Two legs of a toy must always swing opposite ways. Each leg has a lever with an open fork, and your part joins the two.

It turns on a fixed round post, 5 mm across, that points backwards. Datum is the post's axis, halfway along its free length of 4 mm, between a shoulder in front and a 6.5 mm screw head behind. The forks are 11 mm to the left and right, level with the post. Each is 4.6 mm high inside, 2.6 mm thick and open towards the front. They swing ±10° about an axis 9.2 mm behind the datum, so they rise and fall 1.6 mm and also tilt fore and aft.

If a child forces both legs the same way, each fork presses with about 60 N, by estimate. No grease in use. 100,000 a year.

The forks tilt fore and aft while this part tilts sideways, so flat-sided ends would jam. Each arm therefore ends in a whole 4.4 mm ball, which leaves 0.1 mm above and below in its fork. With half a ball, a sharp rim would bear on the fork for part of each swing. A rise of 1.6 mm at 11 mm turns the rocker by about 8.5°.

The hub is 9 mm across and 3.6 mm thick, with 0.4 mm of end play on the post and a 5.35 mm bore.

Under 60 N the arms bend most near the hub. They are 3 mm thick and taper from about 6 mm high where they leave the hub to 2.4 mm at the ball. Halfway out, 5 mm from the ball, that gives 300 N mm / 12.3 mm³ = 24 MPa, and the taper keeps it near that value along the arm.

Acetal takes this and slides dry on the post. It is injection moulded, with the mould parted through the arms and the balls' middles.

CAD program (build123d, mm):

```python
"""Rocker."""

import math
from build123d import *

X, Y, Z = Vector(1, 0, 0), Vector(0, 1, 0), Vector(0, 0, 1)
REAR = 1


def tan(degrees):
    return math.tan(math.radians(degrees))


THROUGH = 60  # depth where none is given; not used in this part
SHOULDER = Vector(40.5, 0, 205)  # a place in the toy; it does not shape this part
HIP = Vector(0, 0, 139)
CRANK = 23  # nor does this
ROCKER = Vector(0, -9.2, HIP.Z)
LEVER_X = 9.7
LEVER_T = 2.6
BALL_D = 4.4
ROCKER_D = 9
ROCKER_T = 3.6
ROCKER_POST_D = 5


def rod(at, way, d, length, draft=0.0):
    """A round from a point along a way; a positive draft widens it."""
    plane = Plane(Vector(at), x_dir=Y if abs(way.Y) < 0.9 and abs(way.X) > 0.5 else X, z_dir=way)
    return Solid.make_cone(d / 2, d / 2 + length * tan(draft), length, plane) if draft else Solid.make_cylinder(d / 2, length, plane)


def outline(corners, grow=0.0):
    """A closed wire through corners (u, v) or (u, v, radius), moved outward by grow."""
    points = [Vector(c[0], c[1]) for c in corners]
    turn = math.copysign(1, sum(a.cross(b).Z for a, b in zip(points, points[1:] + points[:1])))
    ways = [(b - a).normalized() for a, b in zip(points, points[1:] + points[:1])]
    moved = [p + (a + b).cross(Z) * (turn * grow / (1 + a.dot(b))) for p, a, b in zip(points, ways[-1:] + ways, ways)]
    runs = []
    for p, a, b, corner in zip(moved, ways[-1:] + ways, ways, corners):
        r = corner[2] if len(corner) > 2 else 0
        back = r * tan(a.get_angle(b) / 2)
        runs.append((p - a * back, p + (b - a).normalized() * (math.hypot(r, back) - r), p + b * back) if r else (p,))
    edges = []
    for run, after in zip(runs, runs[1:] + runs[:1]):
        if len(run) > 1:
            edges.append(Edge.make_three_point_arc(*run))
        edges.append(Edge.make_line(run[-1], after[0]))
    return Wire(edges)


def prism(plane, corners, depth, draft=0.0):
    """An outline on a plane, extruded by depth along its normal (against it, if negative); a positive draft widens it."""
    if not draft:
        return Solid.extrude(Face(plane * outline(corners)), plane.z_dir * depth)
    return Solid.make_loft([plane * outline(corners), plane.offset(depth) * outline(corners, abs(depth) * tan(draft))], ruled=True)


def flipped(corners, hand):
    return tuple((hand * u, *rest) for u, *rest in corners)


def at_y(y):
    """The plane (x, z) at that y. Its normal is -y."""
    return Plane.XZ.offset(-y)


def along_y(corners, y, side, depth=THROUGH, draft=0.0):
    return prism(at_y(y), corners, -side * depth, draft)


CRANK_PIN = Vector(LEVER_X + LEVER_T / 2, 0, SHOULDER.Z - CRANK)
ROCKER_BALL = ROCKER + X * CRANK_PIN.X

with BuildPart() as rocker:
    with BuildSketch(at_y(ROCKER_T / 2)):
        Circle(ROCKER_D / 2)
    extrude(amount=ROCKER_T)
    for hand in (1, -1):
        add(along_y(flipped(((2, -3.5), (ROCKER_BALL.X, -1.2), (ROCKER_BALL.X, 1.2), (2, 3.5)), hand), -1.5, REAR, 3))
        add(Solid.make_sphere(BALL_D / 2, Plane(X * hand * ROCKER_BALL.X, z_dir=X), angle1=-90))  # from pole to pole: a whole ball
    add(rod(-Y * ROCKER_T, Y, ROCKER_POST_D + 0.35, 2 * ROCKER_T), mode=Mode.SUBTRACT)

result = rocker.part
```
